Keep a standby battery from tipping out of a wall cabinet. Two are used per panel, one to each battery: 8,000 a year.

The battery is 94 mm high, 65 mm deep and weighs 2.1 kg. It stands on the cabinet's floor, its rear face 1.8 mm in front of the steel back. An M4 stud sticks 10.8 mm out of that back, 13 mm above the battery's top. The battery's tabs are more than 50 mm to one side of the stud. On the other side a power unit may start 18 mm away, 8 mm above the battery.

In a jolt the battery pulls forward with its own weight, 21 N. Battery heights vary by a millimetre or two. Somebody changes the battery every few years, working from the front with one spanner. There is 27 mm free in front of it. The cabinet is dry.

One stud and one spanner suggest a single strap over the battery's top and down its front. It is 1.2 mm galvanised DX51D steel, laser cut, deburred and bent twice; the zinc is protection enough in a dry cabinet.

The strap is 25 mm wide, which clears both the tabs and the power unit. A 22 mm foot rises against the back. Its slot lets the strap move 2 mm up or down, so it can be set down on batteries of different height.

The toe hangs 18 mm down the front and stands 1.2 mm off it. That equals the inside bend radius, so the strap lies flat on the battery instead of riding on its edge.

At worst 21 N acts at the toe's end, 29 mm below the edge of the nut's washer: 610 N·mm, or about 125 MPa beside the slot. This grade typically yields above 200 MPa, though its standard sets no minimum. The ends are rounded to 3 mm for the hands that change the battery.

The model, in FreeCAD:

```python
"""Retainer. A strap over the top and down the front of a battery.

Y runs up from the battery's top, Z forward from the inside of the cabinet's back.
"""

import FreeCAD as App
import Part
from FreeCAD import Vector

T, BEND_R = 1.2, 1.2
M4_CLEAR = 4.5
BATTERY = (151, 94, 65)
BATTERY_Z = 35.5  # battery's middle from the outside of the back, which is also T thick
RETAINER_W = 25
RETAINER_FOOT = 22
RETAINER_TOE = 18
RETAINER_HOLE = 13
RETAINER_R = 3
RETAINER_SLOT = 4  # lets the strap be set down on the battery
RETAINER_REACH = BATTERY_Z + BATTERY[2] / 2 + BEND_R - T

z = RETAINER_REACH + T


def edges_at(shape, points):
    """Edges of the shape that have their middle at one of the points."""
    return [
        e
        for e in shape.Edges
        if any((e.CenterOfMass - Vector(*p)).Length < 1e-4 for p in points)
    ]


r = M4_CLEAR / 2
y0 = RETAINER_HOLE - RETAINER_SLOT / 2
y1 = RETAINER_HOLE + RETAINER_SLOT / 2
slot_wire = Part.Wire(
    [
        Part.LineSegment(Vector(r, y0, 0), Vector(r, y1, 0)).toShape(),
        Part.Arc(Vector(r, y1, 0), Vector(0, y1 + r, 0), Vector(-r, y1, 0)).toShape(),
        Part.LineSegment(Vector(-r, y1, 0), Vector(-r, y0, 0)).toShape(),
        Part.Arc(Vector(-r, y0, 0), Vector(0, y0 - r, 0), Vector(r, y0, 0)).toShape(),
    ]
)
slot = Part.Face(slot_wire).extrude(Vector(0, 0, T))

profile = [
    (RETAINER_FOOT, 0),
    (0, 0),
    (0, RETAINER_REACH),
    (-RETAINER_TOE, RETAINER_REACH),
    (-RETAINER_TOE, z),
    (T, z),
    (T, T),
    (RETAINER_FOOT, T),
]
points = [Vector(-RETAINER_W / 2, y, h) for y, h in profile]
strap = Part.Face(Part.makePolygon(points + points[:1])).extrude(Vector(RETAINER_W, 0, 0))

# inside, then outside of the bends
strap = strap.makeFillet(BEND_R, edges_at(strap, [(0, T, T), (0, 0, RETAINER_REACH)]))
strap = strap.makeFillet(BEND_R + T, edges_at(strap, [(0, 0, 0), (0, T, z)]))

# corners of the foot and the toe
corners = []
for x in (-RETAINER_W / 2, RETAINER_W / 2):
    corners.append((x, RETAINER_FOOT, T / 2))
    corners.append((x, -RETAINER_TOE, RETAINER_REACH + T / 2))
strap = strap.makeFillet(RETAINER_R, edges_at(strap, corners))

result = strap.cut(slot)
Part.show(result)
```
